Each big dish on our satellite exhibit tilts on an M10 threaded axle that runs through two knuckles, 25 mm thick. The knuckles' inner faces are 125 mm apart. Disc springs at the axle's ends squeeze the whole joint with 3 kN, so that friction holds the dish. We need the piece between the knuckles, which keeps that force from drawing them together and bending the dish's arms. It turns with the dish through 35°.

The body's wall is 88 mm from the axle's centre, and the arms pass 80 mm above it. The axle is pushed through from one side during assembly, after this piece has been lifted in. It can be seen from the floor. Indoor use; four a year.

This is a spacer in compression, so a turned bar of 6061-T6 is the plain answer: 125 mm long, 44 mm in diameter, anodised clear. The length matters most, as both end faces must be square and the right distance apart to keep the knuckles parallel. Their flat is 42 mm across inside a 1 mm chamfer, which gives the knuckles a broad seat.

A 10.2 mm hole through 125 mm would be twelve diameters deep, and would wander. So I drill from both ends: 14 mm for most of the length from one side, and 10.2 mm for the last 43 mm or so. The close part still guides the axle, and the cone between the two bores leads its end in.

At 3 kN the thinner section carries just over 2 MPa.

The model, in CadQuery:

```python
"""Dish barrel."""

import cadquery as cq

HUB_SQUARE = 150
ARM = 25
AXLE_HOLE = 10.2
AXLE_BARREL = 44
BARREL_RELIEF = (14, 85)


def turn(profile):
    """Revolves (radius, z) about Z."""
    return cq.Workplane("XZ").polyline(profile).close().revolve(360, (0, 0, 0), (0, 1, 0))


half, inner, r = (HUB_SQUARE - ARM) / 2, AXLE_HOLE / 2, AXLE_BARREL / 2
wide, step = BARREL_RELIEF[0] / 2, half - BARREL_RELIEF[1]
barrel = turn([
    (inner, -half),
    (r - 1, -half),
    (r, 1 - half),
    (r, half - 1),
    (r - 1, half),
    (wide, half),
    (wide, step + 0.6 * wide),
    (inner, step + 0.6 * inner),
])

result = barrel
```
